- Balances part of a robot's upper arm by hanging behind the shoulder on a crank.
- It must give at least 750 N m about the shoulder axis when the crank is level.
- Datum: shoulder axis; x forward, y left from the robot's middle, z up (mm).
- Seat on the crank: a flat pad facing back at x −562, 236 wide and 176 high, centred at y −288, z −92. Four 17.5 mm holes, 160 × 124 apart about y −304, z −92, take screws from the crank's side.
- Room that clears the turret as it swings: x −562 to −890, y −480 to −160, z −205 to 100.
- Swings through 135°, with hard stops.
- Suppliers: plate burners, steelwork shops, concrete casters, and an iron foundry that pours sections up to 60 mm.
- 300 a year.

The room holds at most 32 litres. Filled with concrete, that is under 80 kg and about 550 N m, so the weight has to be metal. Grey iron is the cheap dense choice, and sand casting can round the block to its swing.

A solid block would far exceed the foundry's 60 mm, so one core leaves walls of about 40 to 60 mm. The casting alone, 98 kg at about 0.70 m, gives 670 N m: not enough. The core therefore opens through the seat in a neck of 134 × 84 mm, and the hollow is filled there with 24 kg of steel shot in resin. Together 122 kg give 840 N m. The crank's pad covers the opening.

Only the seat is milled, besides a spot face on top. Its four M16 threads are 36 mm deep and lie outside the neck, in full iron.

The block's 122 kg must hang at the crank while the screws go in, and the M16 threads then face the crank and can't hold a sling. So its top has an M12 thread for an eye bolt, 24 mm deep and spot-faced to 32 mm, at x −700, y −305, above the centre of mass of iron and filling. The wall is 50 mm thick there, and an M12 eye bolt lifts 340 kg straight up. The block is hung with the crank level. The eye bolt comes out before the crank swings, as it stands higher than the room.

The model, in CadQuery:

```python
"""Counterweight."""

import math
import cadquery as cq

PITCH = {12: 1.75, 16: 2}
TOOLING_HOLE = 8.1  # holds a casting down on the table


def section(x, z0, z1, y0, y1, r):
    """A rounded rectangle across the X axis."""
    k = r * (1 - math.sqrt(0.5))
    return (
        cq.Workplane("YZ", origin=(x, 0, 0))
        .moveTo(y1 - r, z0)
        .threePointArc((y1 - k, z0 + k), (y1, z0 + r))
        .lineTo(y1, z1 - r)
        .threePointArc((y1 - k, z1 - k), (y1 - r, z1))
        .lineTo(y0 + r, z1)
        .threePointArc((y0 + k, z1 - k), (y0, z1 - r))
        .lineTo(y0, z0 + r)
        .threePointArc((y0 + k, z0 + k), (y0 + r, z0))
        .close()
        .val()
    )


def eased(rows, step):
    """Rows at even steps of their first figure, on curves that pass through the given rows and never overshoot them."""
    rates = [[(v - u) / (b[0] - a[0]) for u, v in zip(a, b)] for a, b in zip(rows, rows[1:])]
    slopes = [rates[0], *([2 * p * q / (p + q) if p * q > 0 else 0 for p, q in zip(a, b)] for a, b in zip(rates, rates[1:])), rates[-1]]
    count, out = round((rows[-1][0] - rows[0][0]) / step), []
    for i in range(count + 1):
        at = rows[0][0] + (rows[-1][0] - rows[0][0]) * i / count
        k = min(sum(r[0] <= at for r in rows), len(rows) - 1) - 1
        h = rows[k + 1][0] - rows[k][0]
        t = (at - rows[k][0]) / h
        out.append([(1 + 2 * t) * (1 - t) ** 2 * a + t * (1 - t) ** 2 * h * p + t * t * (3 - 2 * t) * b + t * t * (t - 1) * h * q
                    for a, b, p, q in zip(rows[k], rows[k + 1], slopes[k], slopes[k + 1])])
    return out


def trunk(rows, ruled=False):
    """A limb along X through rows (station, low, high, right, left, corner radius)."""
    return cq.Workplane(obj=cq.Solid.makeLoft([section(*row) for row in rows], ruled))


def drilled(d, depth, tap=False):
    """The metal that a hole takes away, down from the origin."""
    core, deep = d / 2, depth
    if tap:
        core = round(d - PITCH[d] + 0.01, 1) / 2
        deep = depth + 3 * PITCH[d]
    point = core / math.tan(math.radians(59))
    profile = [(0, 0), (d / 2, 0), (d / 2, -depth), (core, -depth), (core, -deep), (0, -deep - point)]
    return (
        cq.Workplane("XZ")
        .polyline(list(dict.fromkeys(profile)))
        .close()
        .revolve(360, (0, 0, 0), (0, 1, 0))
    )


WEIGHT_PAD = (236, 176)
WEIGHT_SCREWS = (160, 124)
WEIGHT_HOLD_DOWNS = [(0, v) for v in (-66, 66)]
WEIGHT_ROWS = [(-872, -10, 66, -235, -186, 20), (-858, -66, 78, -280, -176, 26), (-825, -128, 80, -350, -174, 30), (-745, -174, 83, -454, -172, 36),
               (-700, -184, 85, -466, -171, 38), (-640, -192, 87, -468, -169, 38), (-615, -190, 84, -458, -170, 36), (-598, -176, 66, -425, -182, 28)]
WEIGHT_ROOM = [(-812, -40, 24, -275, -226, 20), (-770, -108, 28, -365, -224, 25), (-720, -128, 32, -408, -222, 25), (-652, -136, 34, -414, -220, 25)]
WEIGHT_NECK = (-72, 62, -42, 42, 25)
WEIGHT_FACE = cq.Plane(origin=(-562, -288, -92), xDir=(0, 1, 0), normal=(1, 0, 0))
WEIGHT_EYE_BOLT_AT = (-700, -305, 83)  # above the centre of mass of iron and filling; the spot face is 2 deep

# skin
pad = cq.Workplane(WEIGHT_FACE).rect(*WEIGHT_PAD).extrude(-60).edges("|X").fillet(14)
number_pad = (  # the foundry's number pad
    cq.Workplane(origin=(-655, -246, -187))
    .box(60, 68, 16)
    .edges("|Z")
    .fillet(6)
    .faces("<Z")
    .edges()
    .fillet(2)
)
skin = trunk(eased(WEIGHT_ROWS, 12)).union(pad).union(number_pad)

# core
u0, u1, v0, v1, radius = WEIGHT_NECK
neck = (
    cq.Workplane(WEIGHT_FACE)
    .workplane(offset=15)
    .center((u0 + u1) / 2, (v0 + v1) / 2)
    .rect(u1 - u0, v1 - v0)
    .extrude(-120)
    .edges("|X")
    .fillet(radius)
)
core = trunk(WEIGHT_ROOM, ruled=True).union(neck)

# holes; those in the face are turned so that they run in from it
screw = drilled(16, 36, tap=True).val()
hold_down = drilled(TOOLING_HOLE, 24).val()
screws = (
    cq.Workplane(WEIGHT_FACE)
    .center(-16, 0)
    .rarray(*WEIGHT_SCREWS, 2, 2)
    .eachpoint(lambda loc: screw.moved(loc), True)
)
hold_downs = (
    cq.Workplane(WEIGHT_FACE)
    .pushPoints(WEIGHT_HOLD_DOWNS)
    .eachpoint(lambda loc: hold_down.moved(loc), True)
)
spot_face = cq.Workplane(origin=WEIGHT_EYE_BOLT_AT).circle(32 / 2).extrude(6)
eye_bolt = drilled(12, 24, tap=True).translate(WEIGHT_EYE_BOLT_AT)

result = skin.cut(core).cut(screws).cut(hold_downs).cut(spot_face).cut(eye_bolt)
```
